Design the body of a handheld mains blower, 100,000 a year; it carries all else in warm, dusty air. Datum: shaft axis, z = 0 at the fan casing's seam, +z to the inlet. Sizes in mm.

End shield: r 44.5, z −42, recess r 43.35 tapering to 42.8, 1.95 deep; screws 3.9 at r 38.5, four from 45°.
Stator: Ø62, z −82 to −52, screws (0,±26).
Rubber-cased rear bearing: Ø23, floor z −123.5.
Brush holders on ±x, z −105: Ø17, flat 7.8 off centre (+z), Ø19 flange at r 40.7, circlip to r 30.2, pushed out by 1.5 N.
Handle cover, seam z −56: outer edge (−30,20) (−27,73) (42,135.5) (119.5,62) (130.5,30) (26,−28); inner (−6,25) (17.5,91) (89,43.5) (101,34.5) (22,−3); screws 3.5 at (4,98) (78,75.5) (113,45.5), from behind (−22.5,50) (86,4) (60,−7.5).
From (35,84.5), turned −37°: trigger 24×13 at (0,0), switch 32×22×16 at (7,19), capacitor 6×13×12 at (29.5,20), wheel Ø26×7 at (−24.2,23), board pegs (−35.8,9) (−28.3,−51.5).
Cord Ø6.4, in a guard with a Ø12 neck, at (136,25.5), −25°; its clamp, 20 further in, has two 3.5 screws 13.5 apart.

The bearing, stator and brushes must share one axis, so I put their seats in one round cup, closed at the rear, and mould half the handle on to it. Flame-retardant PA6-GF30 suits the heat and the live parts. It is injection moulded along the shaft, with side slides for the two brush bosses.

Walls are 2.5 mm. Four thin ribs, bored to 62.05 mm, centre the stator and form its seat. Two dents in the cup's end carry its screw bosses, which shortens them. A tapered tongue, 1.8 mm high, centres the end shield.

The brush bores are 16.92 mm for a press fit. Since nylon relaxes, two lands at r 30.5 stop each circlip if the spring moves the holder. Fourteen slots, 3 mm wide, admit cooling air. Louvres in the rear leg and a notch into the drum add a path through the handle. Ribs locate the switch and stop 3 mm short of the seam, leaving room for leads.

The part in build123d (millimetres):

```python
"""Motor housing."""

import math
from functools import cache
from build123d import *

WALL, DRAFT, RIB_DRAFT = 2.5, 1, 0.6
LIP_HIGH, REBATE, LIP = 1.8, 1.25, (1.4, 2.35)  # stepped seams, measured in from the skin
PILOT, CLEAR, BOSS = {3.5: 2.9, 3.9: 3.2}, {3.5: 3.8, 3.9: 4.3}, {3.5: 7, 3.9: 7.8}  # for thread-forming screws
DRUM_R, DRUM_TOP, DRUM_FLOOR, TAIL_R, TAIL_END = 44.5, -42, -77, 36, -126
DENT_Y, DENT_W, DENT_TOP = 21.5, 9, -101  # two dents in the cup's end carry the stator's bosses
REGISTER = (DRUM_R - WALL + 0.15, DRUM_R - 1.2, DRUM_R - 1.7)  # the drum's tapered tongue sets the bearings in line: bore, root, tip
TIES = 4
TIE_R = 38.5
TIE_FIRST = 45
STATOR_D = 62
STACK_TOP = -52
STACK = 30
STATOR_SCREW_Y = 26
STACK_END = STACK_TOP - STACK
COMMUTATOR_D = 23
BRUSH_Z = -105
REAR_BEARING = (6, 19, 6)
BOOT_WALL = 2
REAR_Z = -121.5
SEAT_TIGHT = 0.08
VENTS, VENT_R, VENT_W = (0, 18, -18, 36, -36, 56, -56), (17, 25), 3
LEAD_NOTCH, LEAD_NOTCH_W = 115, 8  # where the leads, and the air that cools the triac, pass from the handle into the drum
CARBON = (5, 8)
BRUSH_L = 21.6
BRUSH_CAP_T = 0.6
BRUSH_R = math.sqrt(COMMUTATOR_D**2 - CARBON[0] ** 2) / 2 + BRUSH_L  # the brush's outer end
HOLDER_D = 17
HOLDER_FLAT = 7.8
HOLDER_OUT = 8.5
HOLDER_FLANGE = (19, 1.2)
HOLDER_TOP = HOLDER_OUT + HOLDER_FLANGE[1]
GUIDE_R = BRUSH_R - BRUSH_CAP_T
BRUSH_BOSS_D, BRUSH_BOSS_R = 23, GUIDE_R + HOLDER_TOP + 0.5  # the boss stands proud of holder and cap
CIRCLIP_AT = -3
CIRCLIP_PLAY = 0.3
LAND_Y = 9.7
LAND_W = 2
CIRCLIP_T = 1  # ring thickness
HANDLE_Z, HANDLE_FULL = -56, 0.8
HANDLE = [
    (-30, 20, -6, 25, 14), (-33.5, 48, -7.5, 47, 14), (-27, 73, -2, 68, 14.5), (-15.5, 94.5, 4.5, 80, 15),
    (-1.5, 110.5, 11, 87.5, 15.5), (14, 124.5, 17.5, 91, 16), (29, 133, 23, 92, 16), (42, 135.5, 27.5, 91, 16),
    (52, 130.5, 32, 89, 16), (60, 121, 37.5, 85.5, 15.5), (72, 112.5, 46, 79, 15.5), (89, 99.5, 59, 66.5, 16),
    (106, 82, 75, 53, 16), (119.5, 62, 89, 43.5, 15.5), (128, 44.5, 97, 38.5, 15), (130.5, 30, 101, 34.5, 15),
    (126.5, 16, 101, 29.5, 14.5), (113.5, 5.5, 95, 23.5, 14.5), (92, -7, 79, 14.5, 14), (63, -20, 55, 4, 14), (26, -28, 22, -3, 14),
]
GRIP_LINE = [(62, 126), (55.5, 113), (56, 104), (62, 97.5), (82, 81.5), (94, 69.5), (103, 57), (110, 52), (118, 51), (130, 53)]
GRIP_LINE_W, GRIP_LINE_DEEP = 1, 0.4
HANDLE_SCREWS = [(4, 98), (78, 75.5), (113, 45.5)]
HANDLE_BOSS_TOP = 8
WELL_D = 7.4
LEG_SCREWS, LEG_BOSS_END, LEG_SEAT = [(-22.5, 50), (86, 4), (60, -7.5)], -1, -3.5  # behind the volute, so driven from the motor's side
LOUVRES, LOUVRE, LOUVRE_PITCH, LOUVRES_AT = 4, (12, 2.2), 4.6, Pos(102.5, 14) * Rot(0, 0, 35)  # the handle's air inlet, far from live parts
SWITCH = Pos(35, 84.5) * Rot(0, 0, -37)
TRIGGER_L = 24
TRIGGER_W = 13
WHEEL_AT = (-24.2, 23)
WHEEL_WAY, WHEEL_SLOT, POCKET, POCKET_FLOOR, POCKET_BACK = 156, (21, 8), (26, 12), 10.3, 8.3  # the wheel stands in a pocket for the thumb
SWITCH_AT = (7, 19)
SWITCH_SIZE = (32, 22, 16)
CAPACITOR_AT, CAPACITOR = (29.5, 20), (6, 13, 12)
SWITCH_RIBS = [((-7, 2), (-7, 34)), ((16, 2), (16, 34)), ((-11, 28.5), (-6, 28.5)), ((15, 20), (34.5, 20)), ((29.5, 9), (29.5, 31))]
RIB_GAP = 3  # the ribs stop short of the seam, for the leads and the air
BOARD_Z, BOARD_T, BOARD_REST, BOARD_PEGS, PEG_D = -8, 1.6, (-21, 21.5), [(-35.8, 9), (-28.3, -51.5)], 2
BOARD_TOP = BOARD_Z + BOARD_T
SHROUD_R = (8, 9.8)
SHROUD_TOP = 1.2
CORD = Pos(136, 25.5) * Rot(0, 0, -25)
CORD_COLLAR_R = 11.5
GUARD_NECK = 12
CLAMP_X = -20
CLAMP_PITCH = 13.5
CLAMP_Z = 1.7
CLAMP_RIBS = 5
CLAMP_RIB_TOP = -2.4


def polar(r, angle):
    return r * math.cos(math.radians(angle)), r * math.sin(math.radians(angle))


def lean(height, draft=DRAFT):
    return abs(height) * math.tan(math.radians(draft))


def post(d, root, tip, draft=RIB_DRAFT):
    """A drafted round along z, d across at its tip."""
    return Solid.make_cone(d / 2 + lean(tip - root, draft), d / 2, abs(tip - root), Plane((0, 0, root), z_dir=(0, 0, tip - root)))


def pin(d, z0, z1):
    return Solid.make_cylinder(d / 2, abs(z1 - z0), Plane((0, 0, min(z0, z1))))


def pilot(screw, mouth, floor):
    """The cored hole for a thread-forming screw."""
    return post(PILOT[screw] - 2 * lean(mouth - floor, RIB_DRAFT), mouth, floor)


def block(length, width, root, tip, draft=RIB_DRAFT):
    """A drafted block along z, length x width at its tip."""
    more = 2 * lean(tip - root, draft)
    base = Face.make_rect(length + more, width + more, Plane((0, 0, root), x_dir=(1, 0, 0), z_dir=(0, 0, tip - root)))
    return Solid.extrude_taper(base, (0, 0, tip - root), draft)


def rib(a, b, root, tip, thick=1.3):
    run = Vector(b) - Vector(a)
    return Location(Vector(a) + run / 2, math.degrees(math.atan2(run.Y, run.X))) * block(run.length, thick, root, tip)


def sector(radii, start, span, root, tip):
    """A drafted piece of a ring along z, at its sizes at its tip."""
    with BuildPart() as part:
        with BuildSketch(Plane.XY.offset(tip)):
            Circle(radii[1])
            Circle(radii[0], mode=Mode.SUBTRACT)
            Polygon((0, 0), *[polar(2 * radii[1], start + k * span / 3) for k in range(4)], align=None, mode=Mode.INTERSECT)
        extrude(amount=root - tip, taper=-RIB_DRAFT)
    return part.part


def turned(profile, rounds=()):
    """A profile of (radius, z) revolved about z; rounds lists (corner, radius)."""
    with BuildPart() as part:
        with BuildSketch(Plane.XZ) as section:
            Polygon(*profile, align=None)
            for corner, radius in rounds:
                fillet(section.vertices().sort_by_distance(profile[corner])[0], radius)
        revolve(axis=Axis.Z)
    return part.part


def finer(rows, steps=3):
    """Rows at finer steps, on smooth curves through the given ones."""
    rows = [[2 * a - b for a, b in zip(*rows[:2])], *rows, [2 * b - a for a, b in zip(*rows[-2:])]]
    blend = lambda t, a, b, c, d: b + t * (c - a + t * (2 * a - 5 * b + 4 * c - d + t * (3 * (b - c) + d - a))) / 2
    return [[blend(i / steps, *v) for v in zip(*rows[k:k + 4])] for k in range(len(rows) - 3) for i in range(steps)] + [rows[-2]]


def arched(rows, inset, full):
    """A loft of drafted arches from a left rail to a right rail, sunk by inset. full: 0.55 is round, 1 nearly square."""
    rows, sections = finer(rows), []
    for before, row, after in zip([rows[0], *rows], rows, [*rows[1:], rows[-1]]):
        feet = []
        for k, side in ((0, 1), (2, -1)):
            way = Vector(after[k] - before[k], after[k + 1] - before[k + 1]).normalized()
            feet.append(Vector(row[k], row[k + 1], -1) + Vector(way.Y, -way.X) * side * inset)
        middle, rise = (feet[0] + feet[1]) / 2, Vector(0, 0, row[4] - inset + 1)
        sides = [Edge.make_bezier(p, p + (rise + (middle - p).normalized() * lean(rise.Z)) * full, middle + rise + (p - middle) * full, middle + rise) for p in feet]
        sections.append(Wire([*sides, Edge.make_line(*feet)]))
    return Solid.make_loft(sections)


def seam(body, inset, high):
    """The body's outline on its seam, sunk by inset, as a slab on z = 0."""
    face = body(inset).faces().filter_by(Plane.XY).sort_by(Axis.Z)[0]
    return Solid.extrude(face, (0, 0, high))


def lip(body):
    """The tongue of the far half, which stands in the near half's rebate."""
    return seam(body, LIP[0], LIP_HIGH) - seam(body, LIP[1], LIP_HIGH)


TIE_SCREWS = [polar(TIE_R, TIE_FIRST + k * 360 / TIES) for k in range(TIES)]


def tie_boss(root):
    """A boss on the drum's wall, for a screw that holds the end shield."""
    return Pos(TIE_R, 0) * post(BOSS[3.9], root, DRUM_TOP).fuse(rib((0, 0), (DRUM_R - TIE_R - 1.6, 0), root, DRUM_TOP, 5.5))


def register(more=0):
    (bore, root, tip), top = REGISTER, DRUM_TOP + LIP_HIGH + more
    return turned([(bore - 2 * more, DRUM_TOP), (root + more / 3, DRUM_TOP), (tip, top), (bore - 2 * more, top)])


def bearing_seat(d, floor, mouth):
    """The pocket for a bearing or its boot, with a lead-in."""
    return turned([(0, floor), (d / 2, floor), (d / 2, mouth + math.copysign(0.8, floor - mouth)), (d / 2 + 0.5, mouth), (0, mouth)])


ALONG_CORD = CORD * Rot(0, 90, 0)


@cache
def handle(inset):
    """One side of the handle, solid, with the collar for the cord."""
    r = CORD_COLLAR_R - inset
    with BuildPart() as body:
        add(arched(HANDLE, inset, HANDLE_FULL))
        add(ALONG_CORD * turned([(0, -18), (r, -18), (r, -0.3 - inset), (0, 0.3 - inset)], [(2, 3 - inset)]))
        split(bisect_by=Plane.XY)
    return body.part


AT_WHEEL = SWITCH * Location((*WHEEL_AT, 0), WHEEL_WAY)  # x runs out through the wheel's slot


def pocket_back():
    return AT_WHEEL * Pos(POCKET_BACK + 5, 0) * block(10, POCKET[0] + 3, 17, 0)


def handle_openings():
    """Notches in the seam, for the trigger, the speed wheel and the cord guard."""
    with BuildPart() as wheel:
        with Locations((POCKET_FLOOR + 4.3, 0)):
            add(block(8, POCKET[0] - 0.5, -0.5, POCKET[1] / 2, 2))
        fillet(wheel.faces().sort_by(Axis.Z)[-1].edges().filter_by(Axis.X), 5)
        with Locations((POCKET_BACK, 0)):
            add(block(6, WHEEL_SLOT[0], -0.5, WHEEL_SLOT[1] / 2, 2))
    return [SWITCH * Pos(0, 3) * block(TRIGGER_L + 0.8, 10, -0.5, TRIGGER_W / 2 + 0.4, 3), AT_WHEEL * wheel.part,
            ALONG_CORD * turned([(0, -4), (GUARD_NECK / 2, -4), (GUARD_NECK / 2, 1.5), (0, 2)])]


@cache
def handle_half():
    """What both halves share, drawn above the seam."""
    with BuildPart() as grip_line:
        with BuildSketch():
            with BuildLine():
                Spline(*GRIP_LINE)
            trace(line_width=GRIP_LINE_W)
        extrude(amount=20, dir=(0, 0, 1))
        add(handle(GRIP_LINE_DEEP), mode=Mode.SUBTRACT)
    with BuildPart() as ribs:
        add([rib(a, b, 17, RIB_GAP) for a, b in SWITCH_RIBS])
        for at, (length, width, high) in ((SWITCH_AT, SWITCH_SIZE), (CAPACITOR_AT, CAPACITOR)):
            with Locations(at):
                add(block(length + 0.2, width + 0.2, 0, high / 2 + 0.1), mode=Mode.SUBTRACT)
    with BuildPart() as half:
        add(handle(0))
        add(grip_line.part, mode=Mode.SUBTRACT)
        with BuildSketch(), Locations(SWITCH * Pos(0, 4.5)):
            RectangleRounded(TRIGGER_L + 6, 9, 1.5)  # the trigger's shroud
        extrude(amount=TRIGGER_W / 2 + 2.7, taper=2)
        add(handle(WALL) - SWITCH * ribs.part - pocket_back(), mode=Mode.SUBTRACT)
    return half.part


BRUSH_WAYS = [Rot(0, 0, angle) * Pos(0, 0, BRUSH_Z) * Rot(0, 90, 0) * Rot(0, 0, 90) for angle in (0, 180)]  # z runs outward, y along the shaft
STATOR_SCREWS = [(0, STATOR_SCREW_Y), (0, -STATOR_SCREW_Y)]


def cup(inset):
    """The motor cup, solid: widest on the handle's seam. Sunk by inset, it is a core that draws toward the volute."""
    drum, tail, floor, end = DRUM_R - inset, TAIL_R - inset, DRUM_FLOOR + inset, TAIL_END + inset
    mouth = [(drum + 0.1, DRUM_TOP + 3), (0, DRUM_TOP + 3)] if inset else [(drum, HANDLE_Z), (drum - 0.2, DRUM_TOP), (0, DRUM_TOP)]
    with BuildPart() as body:
        add(turned([(0, end), (tail - 0.8, end), (tail, floor), (drum - 0.4, floor), *mouth], [(1, 6 - inset), (3, 3.5 - inset)]))
        with BuildSketch(Plane.XY.offset(TAIL_END - 1)), PolarLocations(DENT_Y + 15, 2, 90):
            SlotOverall(31 + 2 * inset, DENT_W + 1 + 2 * inset)
        extrude(amount=DENT_TOP + inset - TAIL_END + 1, taper=DRAFT, mode=Mode.SUBTRACT)
    return body.part


def holder_seat(length, more=0):
    """The holder's body, from its flange inward along -z; a flat lines the brush up with the commutator."""
    with BuildPart() as seat:
        with BuildSketch():
            Circle(HOLDER_D / 2 + more)
            with Locations((0, HOLDER_FLAT + more + 2)):
                Rectangle(HOLDER_D, 4, mode=Mode.SUBTRACT)
        extrude(amount=-length)
    return seat.part


def brush_bore():
    """The holder is pressed in up to its flange, which lies in a counterbore; a circlip inside the cup keeps it there."""
    shoulder = GUIDE_R + HOLDER_OUT
    return (Pos(0, 0, shoulder) * holder_seat(12, -SEAT_TIGHT / 2)).fuse(post(HOLDER_FLANGE[0] + 0.2, BRUSH_BOSS_R, shoulder))


def boss_cores(more=0):
    """Cored from behind, so that the long bosses aren't solid."""
    return [Pos(*at) * post(3.6 + more, DRUM_FLOOR - 1, DRUM_TOP - 18 + more) for at in TIE_SCREWS]


def louvres():
    with BuildPart() as slots:
        with BuildSketch(Plane.XY.offset(-8)), Locations(LOUVRES_AT), GridLocations(LOUVRE_PITCH, 0, LOUVRES, 1):
            SlotOverall(*LOUVRE, rotation=90)
        extrude(amount=-9, taper=DRAFT)
    return slots.part


mouth, land = REAR_Z + REAR_BEARING[2] + 0.8, GUIDE_R + CIRCLIP_AT + CIRCLIP_T + CIRCLIP_PLAY
clamp_screws = [CORD * Pos(CLAMP_X, side * CLAMP_PITCH / 2) for side in (1, -1)]
within = mirror(handle(REBATE), Plane.XY).fuse(Solid.make_box(200, 200, 10, Plane((-50, -50, 0))))
with BuildPart() as bosses:
    add(post(2 * DRUM_R + 0.4, -17, 0))  # draft on the drum where the legs hide it
    with Locations(*HANDLE_SCREWS):
        add(post(BOSS[3.5], -17, HANDLE_BOSS_TOP))
    with Locations(*LEG_SCREWS):
        add(post(WELL_D + 3.8, -17, LEG_BOSS_END))
    with Locations(*clamp_screws):
        add(post(BOSS[3.5], -17, CLAMP_Z))
    add([CORD * rib((x, -3.4), (x, 3.4), -17, CLAMP_RIB_TOP, 1.8) for x in (CLAMP_X - CLAMP_RIBS, CLAMP_X + CLAMP_RIBS)])
    with Locations(SWITCH):
        with Locations(*BOARD_PEGS, BOARD_REST):
            add(post(3.6, -17, BOARD_Z))
        with Locations(*BOARD_PEGS):
            add(pin(PEG_D, BOARD_Z, BOARD_TOP - 0.2))
    add(within, mode=Mode.INTERSECT)
with BuildPart() as shroud:
    add(AT_WHEEL * sector(SHROUD_R, -90, 180, -17, SHROUD_TOP))
    add(within, mode=Mode.INTERSECT)
with BuildPart() as grip:
    add(mirror(handle_half(), Plane.XY, mode=Mode.PRIVATE))
    add([lip(handle) - post(2 * DRUM_R - 2, -1, 3), seam(handle, LIP[0], LIP_HIGH) & pocket_back()])
    add(bosses.part)
    for opening in handle_openings():
        add([opening, mirror(opening, Plane.XY, mode=Mode.PRIVATE)], mode=Mode.SUBTRACT)
    add(shroud.part)
    with Locations(*HANDLE_SCREWS):
        add(pilot(3.5, HANDLE_BOSS_TOP, -11.5), mode=Mode.SUBTRACT)
    with Locations(*LEG_SCREWS):
        add([post(WELL_D, -17, LEG_SEAT, 1.5), pin(CLEAR[3.5], LEG_SEAT, LEG_BOSS_END)], mode=Mode.SUBTRACT)
    with Locations(*clamp_screws):
        add(pilot(3.5, CLAMP_Z, -11), mode=Mode.SUBTRACT)
    add(louvres(), mode=Mode.SUBTRACT)
with BuildPart() as seats:
    with PolarLocations(0, TIES, TIE_FIRST):
        add([tie_boss(DRUM_FLOOR + 1), rib((STATOR_D / 2 - 3, 0), (TIE_R - 3, 0), TAIL_END + 1, STACK_TOP - 8, 1.1)])
    add(pin(STATOR_D + 0.05, STACK_END, STACK_TOP), mode=Mode.SUBTRACT)  # the ribs centre the stator and seat it
    with PolarLocations(0, 2, 90):
        add([Pos(STATOR_SCREW_Y, 0) * post(BOSS[3.9], DENT_TOP + 1, STACK_END), rib((STATOR_SCREW_Y, 0), (TAIL_R, 0), DENT_TOP + 1, STACK_END - 1)])
    add(post(REAR_BEARING[1] + 2 * BOOT_WALL + 4, TAIL_END + 1, mouth))
    with PolarLocations(0, 2):
        add([rib((land, y), (TAIL_R, y), TAIL_END + 1, BRUSH_Z + HOLDER_D / 2, LAND_W) for y in (LAND_Y, -LAND_Y)])  # lands for the circlips
with BuildPart() as housing:
    add(Pos(0, 0, HANDLE_Z) * grip.part)
    add(cup(0))
    with Locations(*BRUSH_WAYS):
        add(post(BRUSH_BOSS_D, TAIL_R - 7, BRUSH_BOSS_R, DRAFT))
    add(cup(WALL) - seats.part, mode=Mode.SUBTRACT)
    add(register())
    with Locations(*BRUSH_WAYS):
        add(brush_bore(), mode=Mode.SUBTRACT)
    add(Rot(0, 0, LEAD_NOTCH) * Pos(DRUM_R - 1.2, 0) * block(4, LEAD_NOTCH_W, DRUM_TOP + 3, HANDLE_Z - 4, 1), mode=Mode.SUBTRACT)
    add(bearing_seat(REAR_BEARING[1] + 2 * BOOT_WALL, TAIL_END + WALL, mouth), mode=Mode.SUBTRACT)
    with Locations(*TIE_SCREWS):
        add(pilot(3.9, DRUM_TOP, DRUM_TOP - 16), mode=Mode.SUBTRACT)
    with Locations(*STATOR_SCREWS):
        add(pilot(3.9, STACK_END, DENT_TOP + WALL), mode=Mode.SUBTRACT)
    add(boss_cores(), mode=Mode.SUBTRACT)
    with BuildSketch(Plane.XY.offset(TAIL_END)):
        for angle in VENTS:
            with PolarLocations(sum(VENT_R) / 2, 2, angle):
                SlotCenterToCenter(VENT_R[1] - VENT_R[0], VENT_W)
    extrude(amount=WALL, mode=Mode.SUBTRACT)

result = housing.part
```
